- Anchors the lower end of the spring that helps to lift a drone's landing leg. Two per aircraft, 3,000 a year.
- Leg: a plain laminate tube, 24 mm outside with a 1 mm wall. It must not be drilled here.
- The place along the tube is set at assembly, when the spring is tensioned, and must then hold.
- Spring post: 7 mm across, standing on a flat face 16.5 mm from the tube's axis and 10 mm to one side of it. An M3 screw holds it and enters this part by 3 mm.
- The spring pulls along the leg with about 10 N.
- Outdoors, dry.

A tube that may not be drilled, and a position found only at assembly, call for a clamp. The collar is a ring with one slit, closed by an M2.5 screw. It slides along the tube until the screw is tightened, and it spreads its grip round the thin wall.

All its shape lies in one outline, so it is laser-cut from 8 mm 6061-T6 plate, and only the screw holes are drilled in a jig. The bore is 24 mm, the ring's wall 2 mm, thin enough to close, and the slit 1.5 mm. One side of the clamping lug has a clearance hole and the other the thread, so no nut is needed.

On the half away from the slit, a 7 mm wide arm reaches out sideways to the post's face at 16.5 mm. Its M3 thread is blind and stops short of the tube.

The part in build123d (millimetres):

```python
"""Collar."""

from collections import namedtuple
from build123d import *

PY = (0, 1, 0)
NY = (0, -1, 0)
UP = (Align.CENTER, Align.CENTER, Align.MIN)
PITCH = {2: 0.4, 2.5: 0.45, 3: 0.5, 4: 0.7}
CLEAR = {2: 2.3, 2.5: 2.8, 3: 3.3, 4: 4.2}
Bore = namedtuple("Bore", "at along d depth finish blind", defaults=(None, False))
LEG_D = 24
MODULE_HALF, SIDE_T = 13.5, 3
COLLAR_L = 8
COLLAR_EYE = 10
COLLAR_SCREW = -18.5
COLLAR_BORES = [Bore((COLLAR_SCREW, 4.5, 0), NY, CLEAR[2.5], 3.75), Bore((COLLAR_SCREW, -4.5, 0), PY, 2.5, 3.75, "tap"), Bore((COLLAR_EYE, -MODULE_HALF - SIDE_T, 0), PY, 3, 4.5, "tap", True)]
SLIT = 1.5


def outline(corners, plane=Plane.XY):
    """A face through the corners, rounded where a radius is given."""
    points = [c[:2] for c in corners]
    if sum(a[0] * b[1] - a[1] * b[0] for a, b in zip(points, points[1:] + points[:1])) < 0:
        points.reverse()
    with BuildSketch() as sketch:
        Polygon(*points, align=None)
        for x, y, radius in (c for c in corners if len(c) == 3):
            fillet(sketch.vertices().sort_by_distance((x, y, 0))[0], radius)
    return plane * sketch.sketch.face()


def drill(bores):
    """Cuts the holes into the piece that is being built."""
    for b in bores:
        core = b.d - PITCH[b.d] if b.finish == "tap" else b.d
        deep = drilled_depth(b)
        with Locations(Plane(b.at, z_dir=b.along)):
            Cylinder(b.d / 2, b.depth, align=UP, mode=Mode.SUBTRACT)
            if b.blind:
                add(Solid.revolve(outline([(0, 0), (core / 2, 0), (core / 2, deep), (0, deep + 0.3 * core)], Plane.XZ), 360, Axis.Z), mode=Mode.SUBTRACT)


def drilled_depth(b):
    return b.depth + (2 * PITCH[b.d] if b.finish == "tap" and b.blind else 0)


def collar_sketch():
    with BuildSketch() as sketch:
        Circle(LEG_D / 2 + 2)
        with Locations((COLLAR_SCREW + 1.5, 0)):
            RectangleRounded(11, 9, 1)
        with Locations((COLLAR_EYE, 6.5 - MODULE_HALF - SIDE_T)):
            RectangleRounded(7, 13, 1)
        Circle(LEG_D / 2, mode=Mode.SUBTRACT)
        with Locations((COLLAR_SCREW, 0)):
            Rectangle(16, SLIT, mode=Mode.SUBTRACT)
    return sketch.sketch


with BuildPart() as collar:
    extrude(collar_sketch(), COLLAR_L / 2, both=True)
    drill(COLLAR_BORES)

result = collar.part
```
